A robot carriage is driven along its track by one gear, which runs on a hardened module 3 rack, 29 mm high and 29 mm wide. The gearbox points down. Measured from its mounting face, its 42 mm shaft is free from 60 to 122 mm and has a 12 mm wide key and an M12 thread in its end. The rack lies from 96 to 125 mm, and its back is 83 mm from the shaft's axis. The push reaches 4.6 kN in both directions at up to 1.5 m/s, with oil from a felt wheel. 100 gears a year.

The rack's pitch line is 26 mm from its back, so the pitch radius is 83 - 26 = 57 mm. At module 3 that makes 38 teeth.

The teeth are 30 mm wide, from 93 to 123 mm, and overlap the rack by 27 mm. At 4.6 kN the root stress is about 4,600 / (27 × 3 × 0.38) = 150 MPa. Against a hardened rack and with reversing load I choose 16MnCr5, turned, hobbed, case-hardened and ground.

The rack lies low on the shaft, so a 70 mm hub runs up from the teeth to the shaft's shoulder at 60 mm. It also gives the key some 60 mm of length. The peak torque of 264 N m presses the key's side with about 70 MPa.

The gear ends 1 mm beyond the shaft, so a large washer under the M12 end screw clamps it against the shoulder.

CAD program (CadQuery, mm):

```python
"""Track pinion. Its z starts at the gearbox's mounting face and runs down the shaft, so the part stands upside down here."""

import math
import cadquery as cq

KEY = (12, 3.3)  # DIN 6885 width, depth in the hub
LEAD_IN = 0.5
RACK_MODULE = 3
TRACK_TEETH = 38
BACKLASH = 0.12
SHAFT = 42
COLLAR = 60
HUB = 70
Z0, Z1 = 93, 123  # the toothed length


def polar(r, angle):
    return r * math.cos(angle), r * math.sin(angle)


def tooth_flank(module, count, backlash):
    """Radius and half angle of a 20 degree involute tooth: at its root, and at the foot, middle and tip of its flank."""
    pitch, angle = module * count / 2, math.radians(20)
    base, root, tip = pitch * math.cos(angle), pitch - 1.25 * module, pitch + module

    def half(r):
        roll = math.acos(min(base / r, 1))
        return (math.pi * module / 2 - backlash) / (2 * pitch) + math.tan(angle) - angle - math.tan(roll) + roll

    foot = max(base, root)
    return [(r, half(r)) for r in (root, foot, (foot + tip) / 2, tip)]


def gear_outline(module, count, z, backlash):
    flank = tooth_flank(module, count, backlash)
    outline = cq.Workplane("XY", origin=(0, 0, z))
    for k in range(count):
        rise, fall = ([polar(r, 2 * math.pi * k / count + side * a) for r, a in flank] for side in (-1, 1))
        outline = outline.lineTo(*rise[0]) if k else outline.moveTo(*rise[0])
        outline = (
            outline.lineTo(*rise[1])
            .threePointArc(rise[2], rise[3])
            .lineTo(*fall[3])
            .threePointArc(fall[2], fall[1])
            .lineTo(*fall[0])
        )
    return outline.close()


# The chamfered blank is 1 mm larger in radius than the teeth, its chamfers likewise
tip = RACK_MODULE * (TRACK_TEETH + 2) / 2
blank = (
    cq.Workplane("XY", origin=(0, 0, Z0))
    .circle(tip + 1)
    .extrude(Z1 - Z0)
    .edges("%CIRCLE")
    .chamfer(LEAD_IN + 1)
)
teeth = gear_outline(RACK_MODULE, TRACK_TEETH, Z0, BACKLASH).extrude(Z1 - Z0).intersect(blank)

hub = (
    cq.Workplane("XY", origin=(0, 0, COLLAR))
    .circle(HUB / 2)
    .extrude(Z0 - COLLAR)
    .faces("<Z")
    .edges()
    .chamfer(LEAD_IN)
)

bore = cq.Workplane("XY", origin=(0, 0, COLLAR)).circle(SHAFT / 2).extrude(Z1 - COLLAR)
pinion = (
    hub.union(teeth)
    .cut(bore)
    .edges()
    .filter(lambda e: e.geomType() == "CIRCLE" and abs(e.radius() - SHAFT / 2) < 1e-3)
    .chamfer(LEAD_IN)
)

keyway = cq.Workplane("XY", origin=(0, 0, COLLAR)).box(
    SHAFT / 2 + KEY[1], KEY[0], Z1 - COLLAR, centered=(False, True, False)
)

result = pinion.cut(keyway)
```
